The safety scanner of a self-driving cart looks out through a slot round the front. This part closes the slot below and behind. In mm: heights from the floor, x from the centre plane, y forward of the drive axle.

- Laser plane at height 191; fan of 250 degrees, centred at y 276.
- Scanner's underside at height 169.
- It rests at height 162 on a ledge with M4 nuts at x ±62, y 287, and against an upright face at y 206 with M4 nuts at x ±45, height 190.
- Frame walls, x 88 to 92, are open from height 162 to 215 forward of y 207.
- The bumper's inner face has a 353 radius about the axle's centre, with a ledge reaching inward above height 167. It moves back 8.
- Beside the slot, the side covers reach inward to x 220.
- Must not reflect the laser, and must hide the inside.
- Needs a flat place for a 75 × 40 label.
- 200 a year.

Stray reflections would disturb the scanner, so the part is powder-coated matt black. It is 2 mm aluminium, laser-cut and folded, and carries only itself.

The floor's top lies at height 164, 27 mm under the laser and 5 mm under the scanner. Its front edge has a radius of 340 mm. When the bumper moves back 8 mm, 5 mm still remain.

Three flanges close the slot behind, up to height 210, so they cross the laser's plane and must stay out of its fan. The middle one lies against the upright face and takes two screws. The outer two follow the fan's edges, which run 35 degrees rearward of straight sideways, and stand about 3.6 mm behind them. Between the flanges the sheet is cut away round the frame walls.

Two more screws hold the front to the ledge. The wide areas beside the scanner stay plain, with room for the label.

CAD program (OpenSCAD, mm):

```openscad
/*
Slot floor. The black floor of the scanner slot; its three flanges stand just behind the laser's fan.

The front faces -y, so the brief's y is negative here. y = 0 is the drive axle, and z = 0 is the sheet's underside, at height 162.
*/

$fn = 96;

BODY_R = 344;
BODY_W = 240;
CREASE_X = 185;  // where the arc meets the corner face
CORNER_R = 3;
BEND_R = 2;  // inside radius
CLEAR = 4.5;
THIN = 2;
TUNNEL_X = 88;
WALL_T = 4;
WALL_X = TUNNEL_X + WALL_T;
NOTCH_Z = 162;
BULKHEAD_Y = -206;
SCANNER_Y = -276;
SCANNER_FAN = 250;
// floor of the slot
PAN_R = 340;
PAN_X = 217;
PAN_CORNER = 250;
PAN_LEG = 48;
PAN_SCREWS = [[-62, -287], [62, -287]];
PAN_BACK_SCREWS = [[-45, 190], [45, 190]];
eps = 1;

// From a flange's outer face to the start of its bend.
setback = BEND_R + THIN;

slope = tan(SCANNER_FAN / 2 - 90);
function fan_y(x) = SCANNER_Y + 2 + slope * x;
inner = [WALL_X + 12, fan_y(WALL_X + 12)];
outer = [PAN_X - 6, fan_y(PAN_X - 6)];
back = BULKHEAD_Y - setback;
wide = TUNNEL_X - 16;

function arc(radius, from, to, steps) =
    [for (i = [0:steps]) let (a = from + (to - from) * i / steps) radius * [cos(a), sin(a)]];

function flip_x(points) = [for (i = [len(points) - 1:-1:0]) [-points[i].x, points[i].y]];

module holes(points, d, z0 = -1, z1 = 6) {
    for (p = points)
        translate([p.x, p.y, z0])
            cylinder(d = d, h = z1 - z0);
}

module bent_section(leg) {
    centre = [0, setback];
    polygon(concat(
        [[-1, 0]],
        [for (p = arc(setback, -90, 0, 24)) centre + p],
        [[setback, leg], [BEND_R, leg]],
        [for (p = arc(BEND_R, 0, -90, 24)) centre + p],
        [[-1, THIN]]
    ));
}

// A flange bent up along a to b, leg high outside. The sheet lies to the left and ends where the bend starts.
module flange(a, b, leg) {
    translate(b)
        rotate([0, 0, atan2(a.y - b.y, a.x - b.x)])
            rotate([90, 0, 90])
                linear_extrude(norm(a - b))
                    bent_section(leg);
}

module front_plan() {
    crease = acos(CREASE_X / PAN_R);
    offset(r = CORNER_R) offset(delta = -CORNER_R)
        polygon(concat(
            arc(PAN_R, 180 + crease, 360 - crease, 96),
            [[PAN_X, -PAN_CORNER], [PAN_X, 0], [-PAN_X, 0], [-PAN_X, -PAN_CORNER]]
        ));
}

module sheet() {
    behind = [
        [WALL_X + 5, back],
        [WALL_X + 5, fan_y(WALL_X + 5)],
        [BODY_W, fan_y(BODY_W)],
        [BODY_W, BODY_R]
    ];
    linear_extrude(THIN)
        difference() {
            front_plan();
            polygon(concat(behind, flip_x(behind)));
        }
}

difference() {
    union() {
        sheet();
        flange([wide, back], [-wide, back], PAN_LEG);
        flange(outer, inner, PAN_LEG);
        flange([-inner.x, inner.y], [-outer.x, outer.y], PAN_LEG);
    }
    holes(PAN_SCREWS, CLEAR);
    rotate([90, 0, 0])
        holes([for (p = PAN_BACK_SCREWS) [p.x, p.y - NOTCH_Z]], CLEAR, -BULKHEAD_Y - eps, -back);
}
```
